A hand-cranked screw raises and lowers a roller leg on a stone clamp and must stay put under 1.6 kN of upward push. Take the underside of the post's cap as datum. The cap is 18 mm thick with a 16.3 mm bore. A 6 mm collar on the screw, just below the datum, passes the push to the cap. An M16 nut, 18 mm long, has its top 72 mm below the datum in mid position and travels ±40 mm. The crank's hub sits from 18 mm above the datum, is bored 16.2 mm to a depth of 28 mm, and is held by a 5 mm cross pin 32 mm above the datum. Yearly need: 300, for use in sand and rain.

M16 with 2 mm pitch has a lead angle of about 2.5°, well below the friction angle of steel on steel, so the push can't wind the leg up. The 80 mm of travel takes 40 turns. At 1.6 kN the thread's 157 mm² see 10 N/mm², so S355 rod is enough.

The spindle is 185 mm long. Its lower end lies 140 mm below the cap, 10 mm past the nut at its lowest, so the nut always has its full thread. The thread is 120 mm long and ends 12 mm above the nut's highest position. Above it the rod stays plain for collar, cap and hub.

The 5 mm cross hole is 13 mm from the upper end. The rod is sawn to length, its thread is cut, and the zinc is kept to 8 µm so that the nut still turns.

The model, in FreeCAD:

```python
"""Jack spindle, upright; origin at its lower end, 140 mm below the underside of the cap.
JACK_SPINDLE_Z and HUB_PIN_Z are heights above a level 410 mm below that underside."""

import FreeCAD as App
import Part
from FreeCAD import Vector

SPINDLE = 16
JACK_SPINDLE_Z = 270
JACK_SPINDLE_L = 185
HUB_PIN_Z = 442
CRANK_PIN = 5

spindle = Part.makeCylinder(SPINDLE / 2, JACK_SPINDLE_L)
pin_hole = Part.makeCylinder(
    CRANK_PIN / 2,
    2 * SPINDLE,
    Vector(0, -SPINDLE, HUB_PIN_Z - JACK_SPINDLE_Z),
    Vector(0, 1, 0),
)

result = spindle.cut(pin_hole)
Part.show(result)
```
